- A speed controller slides into a slot in a drone's nacelle. This piece closes the slot and keeps the controller from sliding out.
- Datum: x across the nacelle, z upward, depth inward from its flat outer face.
- Rebate: 1.2 deep; a strip 28.5 wide about x 8.5, from z 261.75, where its corners are rounded 5, to the next housing at z 335, with a round lobe 18.5 across at z 267.
- Behind it: a window 22 wide, z 278 to 328, and the slot, 17.5 wide about x 8.5, z 288 to 322.
- Controller: 85 g, front face 11 deep.
- An M3 thread waits at x 8.5, z 270.
- Load: the controller at 2 g, 1.7 N outward.
- Light rain; removed only for repair.
- Make 40 a year.

Only 1.7 N pushes outward, so one M3 screw is enough, and the plate can be thin. It is 2 thick, sits 1.2 deep in the rebate and stands 0.8 proud. It keeps 0.25 of play all round.

The controller's face lies 9.8 behind the plate's seat. Two ribs, 2 thick and 32 high, reach into the slot and stop 0.2 short of it. They stand 6.5 each side of the slot's middle, so they hold it squarely and pass the slot's sides.

The rebate's sides keep the strip from swinging about its one screw. A pad 21.5 wide and 1.5 deep enters the 22 mm window and backs them up. It does not hook behind the wall, so the plate's own stiffness holds the upper end down.

Ribs, pad and plate print as one in PA12, outer face down, without a tool.

The part in CadQuery (millimetres):

```python
"""Cover. Closes the controller's slot. Two ribs enter the slot and keep the controller in its cradle.

The nacelle's outer face is at y = -61, and depth runs toward +y.
"""

import cadquery as cq

WALL = 2
SLIP = 0.25  # play between printed faces
CLEAR_M3 = 3.4
OUTER_FACE = -61
HEAD_SEAM = 335
COVER_X, COVER_W, COVER_BOTTOM, COVER_SCREW_Z = 8.5, 28, 258, 270
COVER_T, COVER_SUNK = 2, 1.2
ESC, ESC_FRONT, ESC_Z = (17, 70, 34), -50, 305


def block(x, y, z):
    """A box between two values on each axis."""
    size = (x[1] - x[0], y[1] - y[0], z[1] - z[0])
    return cq.Workplane("XY", origin=(x[0], y[0], z[0])).box(*size, centered=False)


def about(middle, size):
    return middle - size / 2, middle + size / 2


seat = OUTER_FACE + COVER_SUNK

# The controller's cover: a strip with a lobe for its screw.
strip = block(
    about(COVER_X, COVER_W), (seat - COVER_T, seat), (COVER_BOTTOM + 4, HEAD_SEAM - SLIP)
).edges("|Y and <Z").fillet(5)
lobe = cq.Workplane("XZ", origin=(COVER_X, seat, COVER_BOTTOM + 9)).circle(9).extrude(COVER_T)
part = strip.union(lobe)

for s in (-1, 1):
    part = part.union(
        block(about(COVER_X + s * 6.5, WALL), (seat, ESC_FRONT - 0.2), about(ESC_Z, ESC[2] - 2))
    )
part = part.union(
    block(about(COVER_X, COVER_W - 6 - 2 * SLIP), (seat, seat + 1.5), (ESC_Z + 10, HEAD_SEAM - 10))
)

screw = cq.Workplane("XZ", origin=(COVER_X, seat, COVER_SCREW_Z)).circle(CLEAR_M3 / 2).extrude(COVER_T)
result = part.cut(screw)
```
